- Closes the lower front of a robot's hull and carries its camera shelf.
- Datum: middle plane (x), front edge of the hull tub's floor (y, forward), ground (z).
- Tub: sides at x ±277, floor at z 190. An M4 thread in each side, at y -15, z 415.7, takes a screw through this part. Its belly rises at 45° to z 279 at y 89.
- The nose panel's lower edge above, at z 433.5, runs from x ±276 at y 6 to x ±149.5 at y 95, and straight across.
- Shelf: four M6 bolts at x ±38 and ±114, z 402. Its ribs press at z 292. It weighs 15 kg, centred 200 mm ahead; allow 3 g.
- Fan behind: 92 mm square, holes on an 82.5 mm square, centred at x -72, z 335. It needs 40 cm² of opening.
- M18 probe at x 80, z 340; 30 mm cable hole at x 0, z 362; an M6 cable clip each side at x ±239, z 421.
- Spray and rubble strike it. 10 a year.

One 3 mm S235 sheet, laser-cut and bent four times, follows the nose: a flat front, two slanting cheeks and two sides. The sides lap 43 mm back over the tub and are welded there, so the joint doesn't depend on a butted edge. The cheeks' lower edges slope down from the belly's end to the floor.

The shelf's moment is 15 kg × 3 × 9.81 × 0.2 m = 88 N m. Bolts and rib feet are 110 mm apart in height, so the bolts share 0.8 kN, or 0.2 kN each. The 9 mm holes take M6 rivet nuts, because 3 mm is too thin for a good M6 thread.

Seven slots, 8 mm wide, give the fan 43.5 cm². Slots keep out stones that one round opening would admit. But the webs between them are only 3 mm square and 76 mm long, and by themselves would bend for good under 0.17 kN: rubble that the robot drives against would push them into the fan. So two upright 20 × 3 mm flat bars stand on edge across the front of the slots at x -86 and -58, from the lower edge at z 280 up to z 380, welded at both ends and to every web. The lower edge is welded to the belly's end there, to back the bars' feet. Large rubble meets the bars first, and each takes 4 × 235 × 300 / 74 = 3.8 kN in its middle before it bends for good. No web is free over more than 25 mm, so each takes 8 × 235 × 6.75 / 25 = 0.5 kN; the end of a rod, pushed in beside the bars harder than that, can still bend one. The bars cover 3.4 cm², which leaves the fan its 40 cm². All holes are cut flat, before bending.

The part in CadQuery (millimetres):

```python
"""Chin. Here y counts from the hull's rear; the front edge of the tub's floor lies at y = 1258."""

import math
import cadquery as cq


def sin(angle):
    return math.sin(math.radians(angle))


def cos(angle):
    return math.cos(math.radians(angle))


def tan(angle):
    return math.tan(math.radians(angle))


CLEAR = {3: 3.4, 4: 4.5, 5: 5.5, 6: 6.6, 8: 9, 10: 11, 12: 13.5}
RIVET_HOLE = {4: 6, 5: 7, 6: 9, 8: 11}  # rivet nuts, where a wall is thinner than its screw
PANEL_HOLE = 18.5
HULL_X = 380
HULL_FRONT = 1290
RAKE = 5.5
WAIST_Z = 312
WAIST_X = 279
WAIST_FRONT = 1262
NOSE_ANGLE, NOSE_X = 35, 175
NOSE_Y = HULL_FRONT + (HULL_X - NOSE_X) * tan(NOSE_ANGLE)
CHIN_Y = NOSE_Y - (HULL_X - WAIST_X) * sin(NOSE_ANGLE) - (HULL_FRONT - WAIST_FRONT) * cos(NOSE_ANGLE)
CHIN_X = WAIST_X - (CHIN_Y - WAIST_FRONT) / tan(NOSE_ANGLE)
CHIN_REAR, CHIN_BOTTOM = 1215, 280
SKIN_T = 3
COVER_T = 2
TUB_X = WAIST_X - COVER_T
TUB_Z = 190
LIP_SCREW_DROP, CHIN_SCREW_Y, CLIP_SCREW = 16, 1243, (239, 421)  # below the waist; on the chin's side; (x, z) on its cheek
SHELF_BOLTS = [(x, 402) for x in (-114, -38, 38, 114)]
CHIN_GROMMET, PROBE = (0, 362), (80, 340)
FAN = (-72, 335)
FAN_PITCH = 82.5
FAN_SLOT_W, FAN_SLOT_PITCH, FAN_SLOTS = 8, 11, (68, 84, 84, 84, 84, 84, 68)  # 43 cm2
FAN_BAR, FAN_BAR_XS = (3, 20, 100), (-86, -58)  # flat bars on edge, welded across the slots and to each web; they leave 40 cm2
GROMMET_HOLE = 30
BEND_R = 3  # inside the bends


def waist_z(y):
    return WAIST_Z + y * tan(RAKE)


def rim(circle, angle):
    return (circle[0] + circle[2] * cos(angle), circle[1] + circle[2] * sin(angle))


def bend(x, y, first, last, low, high):
    """An upright bend about (x, y), between two angles and two heights."""
    outer, inner = (x, y, BEND_R + SKIN_T), (x, y, BEND_R)
    middle = (first + last) / 2
    return (
        cq.Workplane("XY", origin=(0, 0, low))
        .moveTo(*rim(outer, first))
        .threePointArc(rim(outer, middle), rim(outer, last))
        .lineTo(*rim(inner, last))
        .threePointArc(rim(inner, middle), rim(inner, first))
        .close()
        .extrude(high - low)
    )


FAN_SCREWS = [(FAN[0] + i * FAN_PITCH / 2, FAN[1] + j * FAN_PITCH / 2) for i in (-1, 1) for j in (-1, 1)]
CHIN_Z = waist_z(WAIST_FRONT)

x = TUB_X + SKIN_T
corner = WAIST_FRONT - (x - WAIST_X) * tan(NOSE_ANGLE)

# where the flat faces end, short of the corners of the outside
front_setback = (BEND_R + SKIN_T) * tan(NOSE_ANGLE / 2)
side_setback = (BEND_R + SKIN_T) * tan((90 - NOSE_ANGLE) / 2)

# front, with its holes and the fan's slots
front = (
    cq.Workplane("XZ", origin=(0, CHIN_Y, 0))
    .moveTo(0, (CHIN_BOTTOM + CHIN_Z) / 2)
    .rect(2 * (CHIN_X - front_setback), CHIN_Z - CHIN_BOTTOM)
)
for d, points in (
    (RIVET_HOLE[6], SHELF_BOLTS),
    (GROMMET_HOLE, [CHIN_GROMMET]),
    (PANEL_HOLE, [PROBE]),
    (CLEAR[4], FAN_SCREWS),
):
    front = front.pushPoints(points).circle(d / 2)
for k, length in enumerate(FAN_SLOTS, -(len(FAN_SLOTS) // 2)):
    front = front.moveTo(FAN[0], FAN[1] + k * FAN_SLOT_PITCH).slot2D(length, FAN_SLOT_W)
front = front.extrude(SKIN_T)

bars = (
    cq.Workplane("XY")
    .pushPoints([(bar_x, CHIN_Y + FAN_BAR[1] / 2, CHIN_BOTTOM + FAN_BAR[2] / 2) for bar_x in FAN_BAR_XS])
    .box(*FAN_BAR)
)

# right cheek, drawn from its fold with the front; its lower edge falls to the tub's floor
cheek_length = (x - CHIN_X) / cos(NOSE_ANGLE)
cheek_slope = (CHIN_BOTTOM - TUB_Z) / cheek_length
cheek_end = cheek_length - side_setback
cheek_low = CHIN_BOTTOM - cheek_end * cheek_slope
cheek_plane = cq.Plane(
    origin=(CHIN_X, CHIN_Y, 0),
    xDir=(cos(NOSE_ANGLE), -sin(NOSE_ANGLE), 0),
    normal=(-sin(NOSE_ANGLE), -cos(NOSE_ANGLE), 0),
)
cheek = (
    cq.Workplane(cheek_plane)
    .polyline([
        (front_setback, CHIN_BOTTOM - front_setback * cheek_slope),
        (cheek_end, cheek_low),
        (cheek_end, CHIN_Z),
        (front_setback, CHIN_Z),
    ])
    .close()
    .moveTo((CLIP_SCREW[0] - CHIN_X) / cos(NOSE_ANGLE), CLIP_SCREW[1])
    .circle(CLEAR[6] / 2)
    .extrude(SKIN_T)
)

# right side, its top 3 below the waist
side_front = corner - side_setback
rear_top = waist_z(CHIN_REAR) - 3
side_top = rear_top + (CHIN_Z - 3 - rear_top) * (side_front - CHIN_REAR) / (corner - CHIN_REAR)
side = (
    cq.Workplane("YZ", origin=(x, 0, 0))
    .polyline([(side_front, TUB_Z), (side_front, side_top), (CHIN_REAR, rear_top), (CHIN_REAR, TUB_Z)])
    .close()
    .moveTo(CHIN_SCREW_Y, waist_z(CHIN_SCREW_Y) - LIP_SCREW_DROP)
    .circle(CLEAR[4] / 2)
    .extrude(-SKIN_T)
)

front_bend = bend(CHIN_X - front_setback, CHIN_Y - BEND_R - SKIN_T, 90, 90 - NOSE_ANGLE, CHIN_BOTTOM, CHIN_Z)
side_bend = bend(x - BEND_R - SKIN_T, side_front, 90 - NOSE_ANGLE, 0, cheek_low, side_top)
wing = cheek.union(front_bend).union(side_bend).union(side)

result = front.union(bars).union(wing).union(wing.mirror("YZ"))
```
